A therapist pushes and steers a wheeled gait trainer from behind. This part is what the hands hold.

- It is fixed to the rear face of an upright steel plate, 260 mm wide, 64 mm high and 5 mm thick.
- Datum: the middle of that face. The plate has two 8 mm holes at 110 mm left and right of it, at mid height. The part's two feet are centred on these holes and cover them.
- Load: 500 N at the middle of the grip, in any direction. This is nearly a quarter of the loaded trainer's weight, for pulling it over a door sill.
- A hand must fit behind the grip with at least 75 mm of free depth.
- No edges or open ends within reach; wiped daily with disinfectant.
- 100 a year.

The two feet and the grip can be one piece: a round steel tube bent twice into a U. A bar with two separate legs would need two more joints, right where the hands go.

I take 25 mm tube with a 2 mm wall, which a hand closes round. The legs stand on the 110 mm centres and the grip's middle line is 115 mm behind the plate, so 115 - 12.5 = 102.5 mm stays free for the fingers. The bends have a 55 mm radius on the middle line, which leaves 110 mm of straight grip between them.

The worst pull is up or down: 500 x 115 = 57.5 N m, shared by two legs. The tube's section modulus is 770 mm³, so each foot sees about 37 MPa, far below the 235 MPa yield of S235.

Both ends are cut square and welded to the plate all round. The plate closes them, and its 8 mm holes open into the 21 mm bore. Paint finishes it.

CAD program (CadQuery, mm):

```python
"""Handle."""

import cadquery as cq

HANDLE_D = 25
HANDLE_HALF = 110
HANDLE_REACH = 115
HANDLE_R = 55

path = (
    cq.Workplane("XY")
    .moveTo(-HANDLE_HALF, 0)
    .lineTo(-HANDLE_HALF, HANDLE_REACH - HANDLE_R)
    .tangentArcPoint((HANDLE_R, HANDLE_R))
    .lineTo(HANDLE_HALF - HANDLE_R, HANDLE_REACH)
    .tangentArcPoint((HANDLE_R, -HANDLE_R))
    .lineTo(HANDLE_HALF, 0)
)

# for the therapist
result = (
    cq.Workplane("ZX", origin=(-HANDLE_HALF, 0, 0))
    .circle(HANDLE_D / 2)
    .circle(HANDLE_D / 2 - 2)
    .sweep(path)
)
```
